- Fixes a drone's motor unit to the end of an arm and sets the rotor upright.
- Datum: rotor axis meets tube axis; x outward along the tube, z up. The carbon tube is 40 mm outside.
- Motor unit: stands on a level face at z = 25, 120 × 56 mm, x from −73 to 47. Its M3 threads are at x −67 and 35, y ±25.
- A cable rises through a 20 mm hole in the tube at x = −45.
- Spray head, on half of the units: hangs between two plates, 12 mm apart, that grip this part below the tube with M4 through screws at x 27 and 40, z = −29. This part's lower edge at z = −38 is the head's stop.
- The tube may be drilled for final fixing.
- Thrust up to 245 N, torque 11 N m about the rotor axis, a swinging tilting moment of 14 N m, vibration, spray.
- 2,000 a year.

The level seat, the ring round the tube and the rib below all run the same way, so one extruded section gives all three. At 2,000 a year its die is worth having. The alloy is 6063-T6, sawn to 120 mm.

The bore is extruded at 39.4 mm and cut to 40.1 mm, since a carbon tube needs an even fit. A 2 mm slit runs through the rib into the bore. Three M4 screws close it, with threads in the far half of the rib, so no nuts are needed.

Friction alone could let the motor creep round the tube. Four 4 mm rivets through the sides, at x −24 and 28, go into holes drilled in the tube beforehand; they set the rotor upright and keep it so.

The flange is 2.5 mm thick. On a screw 13.5 mm from the neck, thrust (80 N) and tilting (140 N) give 220 × 13.5/27 = 110 MPa over 26 mm of flange, to be fatigue-tested. A 20 mm hole lets the cable through, and windows open the ring's sides.

CAD program (FreeCAD, mm):

```python
"""Tube clamp."""

import FreeCAD as App
import Part
from FreeCAD import Vector

CLAMP_D = 44
CLAMP_BORE = 40.1
CLAMP_TOP = 25
CLAMP_FLANGE_T = 2.5
KEEL_W = 12
KEEL_Z = -38
CLAMP_PINCH_Z, CLAMP_PINCH, CLAMP_SLIT = -29, (-55, -21, 13), 2
CLAMP_WINDOWS, CLAMP_WINDOW_W, CLAMP_WINDOW_Z, CLAMP_RIVETS, RIVET_HOLE = (-43, 16), 10, (-8, 2), (-24, 28), 4.1
CASE_W = 56
CASE_FROM = -73
CASE_TO = 47
CASE_SCREWS = [(x, y) for x in (-67, 35) for y in (-25, 25)]
CABLE_AT = -45
CABLE_HOLE = 20
CHEEK_SCREWS = (27, 40)
ALONG_X = Vector(1, 0, 0)
ALONG_Y = Vector(0, 1, 0)
ALONG_Z = Vector(0, 0, 1)


def both_sides(half):
    """The corners of a symmetric outline, from those of its +y half."""
    return half + [(-y, z) for y, z in reversed(half)]


def prism(corners):
    """A solid along the whole clamp, from the corners (y, z) of its section."""
    points = [Vector(CASE_FROM, y, z) for y, z in corners]
    return Part.Face(Part.makePolygon(points + points[:1])).extrude(ALONG_X * (CASE_TO - CASE_FROM))


def rod(at, way, d, length):
    """A round boss, pin or hole that starts at a point."""
    return Part.makeCylinder(d / 2, length, Vector(*at), way)


def block(x0, x1, y0, y1, z0, z1):
    return Part.makeBox(x1 - x0, y1 - y0, z1 - z0, Vector(x0, y0, z0))


def turned(corners):
    """A solid of revolution about the x axis from corners (radius, height)."""
    points = [Vector(height, radius, 0) for radius, height in corners]
    return Part.Face(Part.makePolygon(points + points[:1])).revolve(Vector(0, 0, 0), ALONG_X, 360)


def window(x):
    """An upright slot through both walls of the clamp."""
    r, y, (low, high) = CLAMP_WINDOW_W / 2, -CLAMP_D, CLAMP_WINDOW_Z
    a, b = Vector(x + r, y, low), Vector(x + r, y, high)
    c, d = Vector(x - r, y, high), Vector(x - r, y, low)
    wire = Part.Wire([
        Part.LineSegment(a, b).toShape(),
        Part.Arc(b, Vector(x, y, high + r), c).toShape(),
        Part.LineSegment(c, d).toShape(),
        Part.Arc(d, Vector(x, y, low - r), a).toShape(),
    ])
    return Part.Face(wire).extrude(ALONG_Y * (2 * CLAMP_D))


def clamp_body():
    """The extruded clamp: a ring between a flange and a keel."""
    half, under = CASE_W / 2, CLAMP_TOP - CLAMP_FLANGE_T
    neck, length = CABLE_HOLE / 2 + 1.5, CASE_TO - CASE_FROM
    ring = rod((CASE_FROM, 0, 0), ALONG_X, CLAMP_D, length)

    flange = prism(both_sides([(neck, 12), (neck, under), (half, under), (half, CLAMP_TOP)]))
    corners = [e for e in flange.Edges
               if abs(abs(e.CenterOfMass.y) - neck) < 1e-4 and abs(e.CenterOfMass.z - under) < 1e-4]
    flange = flange.makeFillet(1.5, corners)

    keel = prism(both_sides([(KEEL_W / 2, -18), (KEEL_W / 2, KEEL_Z)]))
    corners = [e for e in keel.Edges
               if abs(abs(e.CenterOfMass.y) - KEEL_W / 2) < 1e-4 and abs(e.CenterOfMass.z - KEEL_Z) < 1e-4]
    keel = keel.makeFillet(1, corners)

    body = ring.multiFuse([flange, keel]).removeSplitter()
    bore = CLAMP_BORE / 2
    return body.cut(turned([(0, CASE_FROM), (bore, CASE_FROM), (bore, CASE_TO), (0, CASE_TO)]))


def make_tube_clamp():
    """Slit from end to end and pinched on the tube; four rivets place it along and about the tube."""
    bore = CLAMP_BORE / 2
    clamp = clamp_body()
    clamp = clamp.cut(turned([(0, CASE_FROM), (bore + 0.8, CASE_FROM), (bore - 0.2, CASE_FROM + 1), (0, CASE_FROM + 1)]))

    holes = [rod((x, y, CLAMP_TOP), -ALONG_Z, 3.2, 4) for x, y in CASE_SCREWS]
    holes.append(rod((CABLE_AT, 0, 0), ALONG_Z, CABLE_HOLE, CLAMP_TOP))
    for x in CLAMP_PINCH:
        holes.append(rod((x, 0, CLAMP_PINCH_Z), -ALONG_Y, 4.3, KEEL_W))
        holes.append(rod((x, 0, CLAMP_PINCH_Z), ALONG_Y, 4, KEEL_W))  # M4 beyond the slit
    holes += [rod((x, -CLAMP_D, CLAMP_PINCH_Z), ALONG_Y, 4.3, 2 * CLAMP_D) for x in CHEEK_SCREWS]
    holes += [rod((x, -CLAMP_D, 0), ALONG_Y, RIVET_HOLE, 2 * CLAMP_D) for x in CLAMP_RIVETS]
    holes += [window(x) for x in CLAMP_WINDOWS]
    for hole in holes:
        clamp = clamp.cut(hole)

    return clamp.cut(block(CASE_FROM, CASE_TO, -CLAMP_SLIT / 2, CLAMP_SLIT / 2, KEEL_Z, 0))


result = make_tube_clamp()
Part.show(result)
```
